A shield under a camp cooker's burners keeps heat off the floor 33 mm below, lets air rise and carries the parts above. Datum: case centre, top face of the shield's floor; x right, y rear, mm.

- Case: ledge z 39.9, y -181 to -161, holes x -256/-225/0/248, y -169; rear wall y 189.2, holes x ±115/±240, z -6.5; sides x ±262.7.
- Cup tunnel: x ±40.3, y 47–167, z 8.7; flanges z -32.6.
- Cup recess behind it: wall y 167, x ±62.5; wings from its ends to the rear wall at x ±84.
- Griddle: 30-wide toes, y -90/70, z 32–35, reaching x -257.5; rear-left foot z 40.5.
- H-burner mounts: x -195.5/-75.5, y -117/142. Round burner: (159,0).
- Valves: x ±135.5, z 13, Ø17, back to y -129.
- Burners' air sleeves: Ø19.5 on the valves' axes, y -139 to -114.
- Handle on the case's front wall: pulls forward with 190 N.
- Grate: stands along x 65/253, y ±126; Ø5 pegs (89/229,-171.5); 50 N pot.
- Lock shaft: Ø8 (38,-45).
- Centre-panel screws: (51,-103/137).
- Ø7 spark needles: (-132.5,32), (201.5,0); screws 12 behind.
- Stowed regulator: Ø32 socket (-18,-98); clip rivets (-18,5/15).
- Burners 400 °C; 50,000 yearly.

So many neighbours share this shield that I make it one folded sheet, which keeps their positions in one die. It is 0.6 mm 430 stainless, for the heat.

The floor slopes up at the front onto the case's ledge and turns down at the rear wall. Slots of 70 x 10 mm let air rise, and 34 mm wide windows in the slope pass the valves and air sleeves. A cut-out clears the cup tunnel and recess; two legs beside it stand on the tunnel's flanges and take part of the pot's load.

The sides fold up. The left one has 31.5 x 4.5 mm slots for the griddle's toes and a shelf for its rear foot. Narrow flanges along both sides tie back to the ledge's outer screws, which stiffens the front. Four bent tabs nest the regulator's socket. Ledge holes are 5.5 mm and peg holes 7.5 mm, because folded and welded neighbours scatter.

The part in CadQuery (millimetres):

```python
"""Baffle."""

from math import tan
import cadquery as cq

SIDES = (-1, 1)
T = 0.8
THIN = 0.6
DEPTH = 380
BASE_Z = 18
LEDGE_Z = 92.5
BAFFLE_Z = 52
FLOOR_Z = BASE_Z + T
CLEAR = 4.5
WIDE, PEG_HOLE = 5.5, 7.5  # holes that take up the scatter of folded and welded pieces
STEP_Y, LEDGE_Y, SLOPE_Y = -181.6, -156, -128
LEDGE_SCREWS = [(x, -169) for x in (-256, -225, 0, 248)]
REAR_SCREW_XS, REAR_SCREW_Z = (-240, -115, 115, 240), 45.5
BAFFLE_LEFT, BAFFLE_RIGHT = -252.7, 262
TIE_WS, TIE_L, TIE_PAD_X = (9.6, 5.2), 250, 241  # flanges on the baffle's left and right wall
CENTRE_X = 59
CENTRE_Y = 17
CENTRE_SCREWS = [(-8, -120), (-8, 120)]
BAFFLE_SLOT, BAFFLE_SLOTS = (70, 10), [([(-135, 20), (159, 20)], (56, 170, 2, 2)), ([(0, 20)], (460, 85, 2, 3))]
KNOB_X = 135.5
PORT_PITCH = 6
BURNER_X = 159
BOWL_D = 75
NEEDLE_SCREW, SPARK_GAP = 12, 4
NEEDLES = [(PORT_PITCH / 2 - KNOB_X, 32), (BURNER_X + BOWL_D / 2 + SPARK_GAP + 1, 0)]
REGULATOR_X = -18
REGULATOR_Y = -98
REGULATOR_SOCKET = 32
CLIP_Y = 10
CLIP_PITCH = 10
GRIDDLE_L = 356
GRIDDLE_Z = 99
TOE_YS = (-90, 70)
TOE_W = 30
TOE_DROP = 15
LOCK_X, LOCK_Y, LOCK_D = 38, -45, 8
WIRE = 5
GRATE_L = 353
LEG_Y = GRATE_L / 2 - WIRE
PEG_X = 70
PEGS = [(BURNER_X + s * PEG_X, -LEG_Y) for s in SIDES]
CUP_WALL_Y = 167
NOTCH_W = 168
COMPARTMENT = (80.6, 120, 41.9)


def mirrored(points):
    """Points from one end to the middle, continued by their mirror image in x."""
    return [*points, *[(-x, *rest) for x, *rest in reversed(points)]]


def sheet(workplane, points, t):
    """Cross-section of bent sheet, from its mid-line; the inside radii equal the thickness."""
    points = [cq.Vector(*p) for p in points]
    ways = [(b - a).normalized() for a, b in zip(points, points[1:])]
    backs = [0, *[1.5 * t * tan(come.getAngle(go) / 2) for come, go in zip(ways, ways[1:])], 0]
    there, home = [], []  # straight stretches along one face and back along the other
    for a, b, way, trim_a, trim_b in zip(points, points[1:], ways, backs, backs[1:]):
        a, b = a + way * trim_a, b - way * trim_b
        side = cq.Vector(-way.y, way.x) * (t / 2)
        there.append((a + side, b + side))
        home.insert(0, (b - side, a - side))
    section = workplane.moveTo(home[-1][1].x, home[-1][1].y)
    for face in (there, home):
        for i, (start, end) in enumerate(face):
            if i:
                section = section.tangentArcPoint((start.x, start.y), relative=False)
            else:
                section = section.lineTo(start.x, start.y)
            section = section.lineTo(end.x, end.y)
    return section.close()


# Heat shield under the burners; the origin is on its floor
m, top, back = THIN / 2, LEDGE_Z - BAFFLE_Z - THIN / 2, DEPTH / 2 - T - THIN / 2
left, right, nest = BAFFLE_LEFT + m, BAFFLE_RIGHT - m, REGULATOR_SOCKET / 2 + 0.5 + m
baffle = sheet(
    cq.Workplane("YZ", origin=(left + 3 * m, 0, 0)),
    [(STEP_Y + 1.5, top), (LEDGE_Y, top), (SLOPE_Y, -m), (back, -m), (back, -12.5)],
    THIN,
).extrude(right - left - 6 * m)
corner_x = TIE_PAD_X - 1.5 + 30
baffle = baffle.cut(
    cq.Workplane(origin=(0, SLOPE_Y + 3 - 30, 0)).pushPoints([(-corner_x, 0), (corner_x, 0)]).box(60, 60, 100)
)

for s, x, w in zip(SIDES, (left, right), TIE_WS):  # ties from the side walls to the ledge's outer screws take the handle's pull
    tie = sheet(
        cq.Workplane("XZ", origin=(0, LEDGE_Y - 3, 0)), [(x, top - 14), (x, top), (x - w, top)], THIN
    ).extrude(-TIE_L)
    inner, outer = sorted((x - w, x - 3 * m), key=abs)
    points = [
        (inner, SLOPE_Y),
        (inner, LEDGE_Y + 7 + 12 * s),
        (s * TIE_PAD_X, LEDGE_Y - 5),
        (s * TIE_PAD_X, STEP_Y + 1.5),
        (outer, STEP_Y + 1.5),
        (outer, SLOPE_Y),
    ]
    pad = cq.Workplane(origin=(0, 0, top)).polyline(points).close().extrude(m, both=True)
    for point, r in zip(points[1:], (1, 2, 2, 2)):
        pad = pad.edges(cq.selectors.NearestToPointSelector((*point, top))).fillet(r)
    wall = sheet(
        cq.Workplane("XZ", origin=(0, SLOPE_Y + 3, 0)), [(x - s * 5, -m), (x, -m), (x, top - 3 * m)], THIN
    ).extrude(SLOPE_Y + 1 - GRIDDLE_L / 2)
    baffle = baffle.union(wall).union(tie).union(pad)

# shelf for the griddle's rear left foot
baffle = baffle.union(
    sheet(
        cq.Workplane("XZ", origin=(0, GRIDDLE_L / 2 + 2, 0)), [(left, top - 5), (left, top), (left + 20, top)], THIN
    ).extrude(30)
)
baffle = baffle.cut(
    cq.Workplane("YZ", origin=(left, 0, 0))
    .pushPoints([(y, GRIDDLE_Z - TOE_DROP + 1.5 - BAFFLE_Z) for y in TOE_YS])
    .rect(TOE_W + 1.5, 4.5)
    .extrude(1, both=True)
    .edges("|X")
    .fillet(0.5)
)
baffle = baffle.cut(
    cq.Workplane("XZ", origin=(0, back, 0))
    .pushPoints([(x, REAR_SCREW_Z - BAFFLE_Z) for x in REAR_SCREW_XS])
    .circle(CLEAR / 2)
    .extrude(1, both=True)
)

for middles, grid in BAFFLE_SLOTS:
    for x, y in middles:
        baffle = baffle.cut(
            cq.Workplane(origin=(x, y, 0)).rarray(*grid).slot2D(*BAFFLE_SLOT, 90).extrude(50, both=True)
        )
small_holes = [(x, y + NEEDLE_SCREW) for x, y in NEEDLES] + [(CENTRE_X + x, CENTRE_Y + y) for x, y in CENTRE_SCREWS]
for points, r in (
    (NEEDLES, 3.75),
    ([(LOCK_X, LOCK_Y)], LOCK_D / 2 + 0.2),
    ([*LEDGE_SCREWS, (BURNER_X, 0)], WIDE / 2),
    (small_holes, CLEAR / 2),
    ([(REGULATOR_X, CLIP_Y + s * CLIP_PITCH / 2) for s in SIDES], 1.6),
    (PEGS, PEG_HOLE / 2),
):
    baffle = baffle.cut(cq.Workplane().pushPoints(points).circle(r).extrude(50, both=True))
for size in ((2 * nest + 4, 13), (13, 2 * nest + 4)):
    baffle = baffle.cut(
        cq.Workplane(origin=(REGULATOR_X, REGULATOR_Y, 0)).rect(*size).extrude(50, both=True).edges("|Z").fillet(0.5)
    )
x, front = COMPARTMENT[0] / 2 + 4, CUP_WALL_Y - COMPARTMENT[1] - 3
notch = mirrored([(x, front), (x, CUP_WALL_Y - 3), (NOTCH_W / 2 + 19, CUP_WALL_Y - 3), (NOTCH_W / 2 + 19, DEPTH)])
baffle = baffle.cut(cq.Workplane().polyline(notch).close().extrude(50, both=True))

# four tabs nest the stowed regulator's socket
tab = sheet(cq.Workplane("XZ"), [(nest + 4, -m), (nest, -m), (nest, 9)], THIN).extrude(5, both=True)
for angle in (0, 90, 180, 270):
    baffle = baffle.union(tab.rotate((0, 0, 0), (0, 0, 1), angle).translate((REGULATOR_X, REGULATOR_Y, 0)))

for s in SIDES:  # legs that stand on the compartment's flanges and carry the grate
    baffle = baffle.union(
        sheet(
            cq.Workplane("XZ", origin=(0, CUP_WALL_Y - 6, 0)),
            [(s * (x + 2), -m), (s * (x - 3 * m), -m), (s * (x - 3 * m), FLOOR_Z + THIN - BAFFLE_Z)],
            THIN,
        ).extrude(COMPARTMENT[1] - 6)
    )

slope = cq.Plane(origin=(0, SLOPE_Y, -m), xDir=(1, 0, 0), normal=(0, top + m, SLOPE_Y - LEDGE_Y))
for plane in (slope, cq.Plane(origin=(0, SLOPE_Y - 14, 0))):  # windows for the valves and air sleeves
    baffle = baffle.cut(cq.Workplane(plane).pushPoints([(-KNOB_X, 0), (KNOB_X, 0)]).box(34, 64, 4))

result = baffle
```
